The left end of a drive tray's front needs a body that holds the release button, the latch and two status lights. From the middle of the steel front channel's rear face (x right, y rearward, z up), the channel is 23.1 mm high inside and opens at y = -11. Its flanges have windows near x = -34.75 with a front edge at y = -6.2. A flat wall closes it at y = -1.9, and 2.2 mm tapping screws come through there at (-23.4, ±7.9). The button, 15 x 18 mm with runners 20 mm high, is centred on x = -33.8 and travels 3 mm. A catch 11.2 mm high rocks on a 2 x 20 mm pin, upright at (-19, -5.5). Light pipes of 2 x 2.4 mm end at x = -48.6, z = ±5.4, y = -18.4, behind a 7.4 x 19.8 x 1.2 mm window. The handle's end slants at 30° from x = -25.5 at the face, y = -20. The bay is 27.2 mm high; 200,000 a year.

So many guides and seats in one place call for a moulding, in PC-ABS V-0. A block 26.8 mm high forms the visible face, with its right side slanted to follow the handle. A tongue 22.8 mm high goes into the channel.

The button's room runs from the face to the tongue's rear, so the button is guided over most of its depth. The front wall's opening is lower than the room, and the button's runners stop behind it.

Two brackets hold the catch's pin. Its hole is blind below and open above, where the channel's flange shuts the pin in.

Barbs on slit arms snap 0.4 mm into the channel's windows and hold the housing while the two screws go in from behind.

Each light pipe enters through a 1 mm funnel, since it arrives blind at assembly. A 1.4 mm rib between the two rooms keeps one light from showing in the other symbol.

The model, in FreeCAD:

```python
"""Button housing."""

from math import radians, sqrt, tan

import FreeCAD as App
import Part
from FreeCAD import Vector

MID = 13.6  # middle of the front, z = 0 here, above the bay's floor
SHEET = 0.8
CORNER = 0.5
DRAFT, PLAY = 1, 0.2
STEP = 2
CHANNEL_LEFT = -53.5
FINGERS = [-40.25 + 11 * k for k in range(8)]
WINDOW_BACK = -3.2
BARB_Y = -6.2
VENT_T = 1.1
VENT_FACE = -SHEET - VENT_T
HOUSING_SCREWS = [(-23.4, -7.9), (-23.4, 7.9)]
SCREW_PILOT = 1.8
FACE, BEZEL_H, SHOULDER, FRONT_WALL = -20, 13.4, -11.3, -17  # BEZEL_H: half the height
HOUSING_LEFT, HOUSING_RIGHT, SLANT = CHANNEL_LEFT, -26, 30
TONGUE_LEFT, TONGUE_H = -43.2, 11.4
BARB_X, BARB_W, BARB_H, BARB_SLIT = sum(FINGERS[:2]) / 2, 4, 0.55, 1.2
REBATE_W, REBATE_D, DIVIDER, SHELL = 1, 1.5, 1.4, 2
BRACKET_RIGHT, BRACKET_Z, BRACKET_T = (-10.4, -15.5), 5.8, 3.6  # BRACKET_RIGHT: lower, upper
STATUS_X, STATUS_W, STATUS_H, STATUS_T = -48.2, 7.4, 19.8, 1.2
BUTTON_LEFT = -41.3
BUTTON_RIGHT = -26.3
BUTTON_H = 9
BUTTON_LUG = 1
CATCH_X = -19
CATCH_Y = -5.5
CATCH_PIN_SEAT = 2.1
CATCH_PIN_Z = -8.7
PIPE_W = STEP
PIPE_H = 2.4
PIPE_Z = 19
LAMP_X = -48.6
LAMP_Z = PIPE_Z - MID
LAMP_FLOOR = -16.5
LAMP_FUNNEL = 1


def slant(x, y):
    """The point at depth y on the slanted seam that starts at x on the face."""
    return x + (y - FACE) * tan(radians(SLANT)), y


def panel(y, x0, x1, z0, z1, radius=0):
    """A rectangle, with rounded corners if a radius is given."""
    if not radius:
        corners = [(x0, z0), (x1, z0), (x1, z1), (x0, z1), (x0, z0)]
        return Part.makePolygon([Vector(x, y, z) for x, z in corners])
    r, m = radius, radius * (1 - sqrt(0.5))  # m: from the sides to the middle of the arc
    points = [
        Vector(x, y, z)
        for x, z in (
            (x0 + r, z0), (x1 - r, z0), (x1 - m, z0 + m),
            (x1, z0 + r), (x1, z1 - r), (x1 - m, z1 - m),
            (x1 - r, z1), (x0 + r, z1), (x0 + m, z1 - m),
            (x0, z1 - r), (x0, z0 + r), (x0 + m, z0 + m),
            (x0 + r, z0),
        )
    ]
    edges = []
    for k in range(0, 12, 3):
        edges.append(Part.LineSegment(points[k], points[k + 1]).toShape())
        edges.append(Part.Arc(points[k + 1], points[k + 2], points[k + 3]).toShape())
    return Part.Wire(edges)


def drafted(y, length, taper, x0, x1, z0, z1, radius=0):
    """A panel at depth y, drawn out towards the front (length > 0) or the back, narrowing by taper."""
    d = abs(length) * tan(radians(taper))
    start = panel(y, x0, x1, z0, z1, radius)
    end = panel(y - length, x0 + d, x1 - d, z0 + d, z1 - d, radius - d if radius else 0)
    return Part.makeLoft([start, end], True, True)


def housing_outside():
    inset = (SHOULDER - FACE) * tan(radians(DRAFT))
    back = panel(SHOULDER, HOUSING_LEFT, slant(HOUSING_RIGHT, SHOULDER)[0], -BEZEL_H, BEZEL_H)
    front = panel(FACE, HOUSING_LEFT + inset, HOUSING_RIGHT, inset - BEZEL_H, BEZEL_H - inset)
    block = Part.makeLoft([back, front], True, True)
    face = min(block.Faces, key=lambda f: f.CenterOfMass.y)
    edges = sorted(face.Edges, key=lambda e: e.CenterOfMass.x)[:3]  # all but the right one
    block = block.makeChamfer(0.4, edges)
    rebate = drafted(FACE, -REBATE_D, 3 * DRAFT, BUTTON_LEFT - REBATE_W, 0, -BUTTON_H - REBATE_W, BUTTON_H + REBATE_W, 1.5)
    w, h = STATUS_W / 2 + PLAY, STATUS_H / 2 + 2 * PLAY
    status = Part.Face(panel(FACE, STATUS_X - w, STATUS_X + w, -h, h, 0.8)).extrude(Vector(0, STATUS_T, 0))
    return block.cut(rebate).cut(status)


depth, left, right, room = VENT_FACE - SHOULDER, BUTTON_LEFT - PLAY, BUTTON_RIGHT + PLAY, BUTTON_H + BUTTON_LUG + PLAY
housing = housing_outside()

# the tongue that lies in the channel, with the catch's brackets
housing = housing.fuse(
    drafted(SHOULDER, -depth, DRAFT / 2, TONGUE_LEFT, slant(HOUSING_RIGHT, SHOULDER)[0], -TONGUE_H, TONGUE_H)
)
bracket_h = BRACKET_Z + BRACKET_T
for end, z0, z1 in zip(BRACKET_RIGHT, (-bracket_h, 1), (-1, bracket_h)):  # the catch's room trims their inner sides
    housing = housing.fuse(drafted(SHOULDER, -depth, DRAFT / 2, right, end, z0, z1))

# rooms of the button, of the catch and of the button's gate mark
for x0, x1, h in (left, right, room), (right - 1, 0, BRACKET_Z), (left - 0.5, left + 1, 2):
    housing = housing.cut(drafted(FRONT_WALL, FRONT_WALL, -DRAFT / 2, x0, x1, -h, h, CORNER))
for x in BARB_X - BARB_W / 2 - BARB_SLIT, BARB_X + BARB_W / 2:  # slits that free the barbs' arms
    housing = housing.cut(drafted(SHOULDER, -depth, -DRAFT / 2, x, x + BARB_SLIT, -MID, MID))
housing = housing.cut(
    Part.Face(panel(FRONT_WALL, left, right, -BUTTON_H - PLAY, BUTTON_H + PLAY, 1))
    .extrude(Vector(0, FACE - FRONT_WALL, 0))
)

# a room for each light pipe, with the divider between them
w, h = PIPE_W / 2 + PLAY + LAMP_FUNNEL, PIPE_H / 2 + PLAY + LAMP_FUNNEL
lamp_room = (
    drafted(SHOULDER, SHOULDER - LAMP_FLOOR, DRAFT, HOUSING_LEFT + SHELL, TONGUE_LEFT - PLAY, DIVIDER / 2, BEZEL_H - SHELL, 1)
    .fuse(drafted(LAMP_FLOOR, LAMP_FUNNEL, 45, LAMP_X - w, LAMP_X + w, LAMP_Z - h, LAMP_Z + h))
    .fuse(
        Part.makeBox(
            PIPE_W + 2 * PLAY, 2 * (LAMP_FLOOR - FACE), PIPE_H + 2 * PLAY,
            Vector(LAMP_X - PIPE_W / 2 - PLAY, FACE, LAMP_Z - PIPE_H / 2 - PLAY),
        )
    )
)
housing = housing.cut(lamp_room).cut(lamp_room.mirror(Vector(0, 0, 0), Vector(0, 0, 1)))

# barbs
y = BARB_Y + 1.5 * PLAY
barb_left = BARB_X - BARB_W / 2 + PLAY
profile = [
    (y, TONGUE_H - PLAY),
    (y, TONGUE_H + BARB_H),
    (y + 0.8, TONGUE_H + BARB_H),
    (WINDOW_BACK, TONGUE_H - PLAY),
    (y, TONGUE_H - PLAY),
]
barb = (
    Part.Face(Part.makePolygon([Vector(barb_left, py, pz) for py, pz in profile]))
    .extrude(Vector(BARB_W - 2 * PLAY, 0, 0))
)
housing = housing.fuse(barb).fuse(barb.mirror(Vector(0, 0, 0), Vector(0, 0, 1)))

for x, z in HOUSING_SCREWS:
    housing = housing.cut(
        Part.makeCone(
            SCREW_PILOT / 2, SCREW_PILOT / 2 - depth * tan(radians(DRAFT / 2)), depth,
            Vector(x, VENT_FACE, z), Vector(0, -1, 0),
        )
    )
housing = housing.cut(
    Part.makeCylinder(CATCH_PIN_SEAT / 2, MID - CATCH_PIN_Z, Vector(CATCH_X, CATCH_Y, CATCH_PIN_Z))
)

result = housing.removeSplitter()
Part.show(result)
```
